An adjusting screw inside a tool holder carries no preload and would creep round in use. This small part makes its thread drag, so that a setting stays put but can still be changed with a hand key.

Distances are from the screw's axis:
- It sits in a radial hole in the screw, 2.9 mm across, with a flat floor at 6.85 mm. The hole widens from 9.95 mm outwards, to 5 mm across at 11 mm.
- The mating M22 x 1.5 inside thread has its crests at 10.2 mm.
- It must stay in its hole while the screw is handled, and stay within 11 mm so that the screw can be started.
- It is wetted by cutting oil and coolant, and is turned past the thread many times.
- 20,000 a year, at next to no cost.

The part has to yield to a steel thread, spring back against it and stand oil. PA6 does this, and is sold as 3 mm rod, so a straight cut to length is the only work.

The rod is 0.1 mm larger than the hole and is gripped over 3.1 mm, which holds it without glue. At 4 mm long its end stands 10.85 mm from the axis. The thread's crests then bite about 0.65 mm into it, while it stays inside the screw's 11 mm radius. Cut to 3.3 mm, it would not touch the crests at all. The wider mouth of the hole gives the displaced nylon somewhere to go.

Both ends are plain, so it can go in either way round. How well the drag lasts over repeated settings is to be tested.

The part in FreeCAD (millimetres):

```python
"""Locking pellet, along x. x = 0 is its inner end, on the hole's floor, 6.85 mm from the screw's axis."""

import FreeCAD as App
import Part
from FreeCAD import Vector

PELLET_D, PELLET_L = 3, 4  # nylon pellet that keeps the adjusting screw set

pellet = Part.makeCylinder(PELLET_D / 2, PELLET_L, Vector(0, 0, 0), Vector(1, 0, 0))

result = pellet
Part.show(result)
```
